- Carries the lower end of a robot arm's cable conduit beside the arm's base.
- Datum: the arm's vertical axis, at the top of the steel plate that it stands on. The plate is 200 mm square and 19 mm thick, with corners of 12 mm radius.
- The conduit's fitting stands upright at x = 128 mm, y = 66 mm, clear of the arm's swing. It has an M32 thread, a 36 mm hexagon above and a lock nut below, 41 mm across flats.
- The fitting's seat is 8 mm below the plate's top.
- The conduit pulls up or down with up to 50 N as the arm moves.
- 12 a year, for a dry hall.

The fitting stands only 28 mm out from the plate's side, so a flat tab is enough, with no bend. I laser cut it from 3 mm mild steel and weld its straight edge to the side of the plate, about halfway up. It is then coated together with the stand.

The welded edge runs from y = 26 to 86 mm, which is 60 mm long and stops just short of the plate's rounded corner. The pull bends it there by 50 N x 28 mm / 92 mm³ = 15 N/mm².

The hole is 32.5 mm for the M32 thread. The tab reaches 24 mm beyond the hole's centre, just enough to back the lock nut, whose corners lie 23.7 mm out. On the inner side the same corners clear the plate by about 4 mm, so the nut can turn. The two outer corners are rounded to 15 mm.

CAD program (OpenSCAD, mm):

```openscad
// Conduit bracket. Its origin is the middle of the hole, on the top face where the fitting sits: x = 128, y = 66, z = -8 from the arm's datum.

$fn = 96;

SHEET_T = 3.04;
BASE_PLATE = 200;
CONDUIT_THREAD = 32;
CONDUIT_AT = [128, 66];

edge = BASE_PLATE / 2 - CONDUIT_AT[0];
side = 24;       // right and upper edges, from the hole's middle
corner_r = 15;
eps = 0.01;

// The lower edge slopes up from (edge, -40) to (side, -side).
slope = (40 - side) / (side - edge);
corner_x = side - corner_r;
low_corner_y = -side - corner_r * slope + corner_r * sqrt(1 + slope * slope);

module outline() {
    hull() {
        polygon([[edge, 20], [edge, -40], [-20, side]]);
        translate([corner_x, low_corner_y]) circle(r = corner_r);
        translate([corner_x, side - corner_r]) circle(r = corner_r);
    }
}

difference() {
    translate([0, 0, -SHEET_T])
        linear_extrude(height = SHEET_T) outline();
    translate([0, 0, -SHEET_T - eps])
        cylinder(d = CONDUIT_THREAD + 0.5, h = SHEET_T + 2 * eps);
}
```
